An infrared distance sensor looks at the floor from the bottom of a light-coloured tube of 22 mm bore, and this part must stop the tube's wall from reflecting light back into it. Measured along the beam from the sensor's seat, the inner face of a dark pane, pierced there by a 24 mm port, crosses the axis at about 15.3 mm, at about 41 degrees to a plane square to the beam, and the sensor's head, 20 mm across, is fitted through this part afterwards. It carries no load, sits behind an open port on a dusty platform, and 72 are needed a year.

Only 1 mm a side lies between the 20 mm sensor head and the 22 mm tube. The liner takes 0.8 mm of it as wall and leaves 0.1 mm outside for glue and 0.1 mm inside for the head to pass.

Its far end is cut at 41 degrees to follow the pane, so nearly the whole tube wall is covered right round. It is 14 mm long on the axis, about 1.3 mm short of the pane, which allows for small differences in the pane's slope.

Resin printing holds so thin a wall and the slanted end in one step. The resin is black throughout and stays unpainted, since paint would use up the clearance. Black to the eye is not enough here: many black dyes let infrared through to the light tube behind, so the resin must be one coloured with carbon black, and the bore is rubbed matt with fine abrasive paper. A false echo from the wall could pass for the floor, so a sensor in a first lined tube, aimed at open air, must report nothing before the rest are printed.

CAD program (CadQuery, mm):

```python
"""Port liner. It stands on the sensor's seat (z = 0), with z along the beam; its slanted end stands just inside the pane."""

import cadquery as cq

BOND = 0.1
EDGE_HOOD = (22, 28)
LINER_T, LINER_L, LINER_SLANT = 0.8, 14, 41  # matt black, so that the tube returns no light to the sensor


def make_ring(bore, outside, low, high):
    """A plain ring about z, between two heights."""
    return cq.Workplane("XY", origin=(0, 0, low)).circle(outside / 2).circle(bore / 2).extrude(high - low)


outside = EDGE_HOOD[0] - 2 * BOND
above_slant = (
    cq.Workplane("XY", origin=(0, 0, LINER_L))
    .transformed(rotate=(-LINER_SLANT, 0, 0))
    .rect(4 * LINER_L, 4 * LINER_L)
    .extrude(2 * LINER_L)
)
liner = make_ring(outside - 2 * LINER_T, outside, 0, 2 * LINER_L).cut(above_slant)

result = liner
```
